Inside a servo motor, insulated leads pass through a cast aluminium wall and must not chafe on its edge while the machine shakes.
- The wall is 3.5 thick. Its window is a curved slot on a radius of 18.3 from the shaft axis, 28° long between the centres of its round ends, 4.2 wide at the rear and 3.8 at the front.
- One window passes three leads of 1.6 diameter at radius 18, 13° apart. The other passes two of 0.9, at radii 17.75 and 18.85. One part must serve both.
- A bearing hub of 15.7 radius stands inside the window on the rear face.
- It goes in by hand from the rear and must stay put while leads are threaded.
- Air near the winding is hot, up to about 100 °C.
- 20,000 a year.

Heat and hand fitting both point to silicone, pressed in a two-plate mould. It takes the temperature and folds enough to go through the window.

The neck is 3.8 wide, as the window is at its narrow end, and 3.5 long. A flange 1 mm thick stands 0.4 beyond the window at the rear; anything much wider would foul the bearing hub. At the front a tapered lip, 0.4 larger than the neck all round, pushes through and then holds behind the wall. The same lip is soft enough to strip out of the mould, so no slide is needed.

One curved opening, 2.4 wide, follows the window's arc. It takes three thick leads side by side or two thin ones one above the other, so a single mould covers both windows. About 0.7 mm of rubber remains between lead and metal.

CAD program (FreeCAD, mm):

```python
"""Lead grommet. Lines a window of the bulkhead; z = 0 lies under its flange."""

from math import cos, radians, sin, tan

import FreeCAD as App
import Part
from FreeCAD import Vector

STOCK = 0.5
DRAFT_IN = 3
BULKHEAD_T = 3
WINDOW_AT = 18.3
WINDOW_W = 4.2
WINDOW_ARC = 28
GROMMET_BORE, GROMMET_LIP, GROMMET_FLANGE_T = 2.4, 0.4, 1
Z_AXIS = Vector(0, 0, 1)


def slope(length, angle):
    return length * tan(radians(angle))


def polar(radius, angle):
    return Vector(radius * cos(radians(angle)), radius * sin(radians(angle)), 0)


def window(width):
    """A curved slot about the shaft axis, with its middle on x."""
    r, a = width / 2, WINDOW_ARC / 2
    inner, outer = WINDOW_AT - r, WINDOW_AT + r
    arcs = [
        Part.Arc(polar(outer, -a), polar(outer, 0), polar(outer, a)),
        Part.Arc(polar(outer, a), polar(WINDOW_AT, a) + polar(r, a + 90), polar(inner, a)),
        Part.Arc(polar(inner, a), polar(inner, 0), polar(inner, -a)),
        Part.Arc(polar(inner, -a), polar(WINDOW_AT, -a) + polar(r, -a - 90), polar(outer, -a)),
    ]
    return Part.Face(Part.Wire([arc.toShape() for arc in arcs]))


def tapered_window(width, z, height, taper):
    """A curved slot that narrows downwards from z."""
    top = width / 2
    foot = top - slope(height, taper)
    a = WINDOW_ARC / 2
    low = z - height
    section = Part.Face(Part.makePolygon([
        Vector(WINDOW_AT - foot, 0, low),
        Vector(WINDOW_AT + foot, 0, low),
        Vector(WINDOW_AT + top, 0, z),
        Vector(WINDOW_AT - top, 0, z),
        Vector(WINDOW_AT - foot, 0, low),
    ]))
    section.rotate(Vector(0, 0, 0), Z_AXIS, -a)
    body = section.revolve(Vector(0, 0, 0), Z_AXIS, WINDOW_ARC)

    # Half cones round off the two ends
    ends = []
    for at, turn in ((a, a), (-a, 180 - a)):
        end = Part.makeCone(foot, top, height, Vector(0, 0, 0), Z_AXIS, 180)
        end.rotate(Vector(0, 0, 0), Z_AXIS, turn)
        end.translate(polar(WINDOW_AT, at) + Vector(0, 0, low))
        ends.append(end)
    return body.multiFuse(ends).removeSplitter()


deep = BULKHEAD_T + STOCK
neck = WINDOW_W - 2 * slope(deep, DRAFT_IN)

grommet = window(WINDOW_W + 2 * GROMMET_LIP).extrude(Vector(0, 0, GROMMET_FLANGE_T))
grommet = grommet.multiFuse([
    window(neck).extrude(Vector(0, 0, -deep)),
    tapered_window(neck + 2 * GROMMET_LIP, -deep, GROMMET_FLANGE_T, 25),
]).removeSplitter()

bore = window(GROMMET_BORE).extrude(Vector(0, 0, 4 * deep))
bore.translate(Vector(0, 0, -2 * deep))

result = grommet.cut(bore).removeSplitter()
Part.show(result)
```
